The sheet-steel hood of a robot cabinet has to be tied to the frame inside it, at the level of the work deck. Six of these ties do it, so 240 are needed a year.

Datum: the axis of an upright M4 screw, and the top of the frame rail as height 0.
1. A round steel spacer, 16 mm outside, 5.5 mm bore and 8 mm high, stands on the rail around the screw. It becomes one with this part and the hood.
2. The deck's underside is at height 12, and its edge reaches to within 0.7 mm of the hood. The screw comes down through the deck, this part and the spacer into the rail.
3. The hood's inner face is flat and upright, 58 mm from the screw's axis. It is 2 mm steel, painted after assembly of the hood. At two of the six ties a lamp is then stuck to this face below the tie, and reaches up to height 6.
4. A fixed plate lies 30 mm to one side of the axis.
5. The deck's full load of 1,000 N may rest on one tie.

Between spacer and deck there are 12 − 8 = 4 mm, so a flat tab of 4 mm S235 fills the height and needs no bend. It is laser cut, then welded to the hood and to the spacer before painting. Both welds go on the underside, since the deck lies on top almost up to the hood. Above a lamp only 8 − 6 = 2 mm are free, so there the weld to the hood is ground back until it stands no more than 1.5 mm below the tab.

The tab is 70 mm long: 58 mm from the screw to the hood, and 12 mm beyond the screw so that the spacer is fully covered. Its 30 mm width gives the weld to the hood its length, and stays 15 mm clear of the plate beside it.

The hole is 6.6 mm, wider than the spacer's 5.5 mm bore. The spacer therefore guides the screw, and a small error in placing the tab does no harm. If the whole 1,000 N rests here, the ring over the spacer bears 1,000 / 167 = 6 MPa. The two free corners are rounded to 6 mm.

CAD program (CadQuery, mm):

```python
"""Band tab. The origin is on the screw's axis at the tab's underside, 8 above the rail; x runs toward the hood."""

import cadquery as cq

WIDTH = 550
SHEET = 2
POST_X = 215
TAB_T, TAB_W, TAB_REACH = 4, 30, WIDTH / 2 - SHEET - POST_X
CLEAR = {3: 3.4, 4: 4.5, 5: 5.5, 6: 6.6, 8: 9, 10: 11}

result = (
    cq.Workplane("XY")
    .box(TAB_REACH + 12, TAB_W, TAB_T, centered=(False, True, False))
    .translate((-12, 0, 0))
    .edges("|Z and <X")
    .fillet(6)
    .cut(cq.Workplane("XY").circle(CLEAR[6] / 2).extrude(TAB_T))
)
```
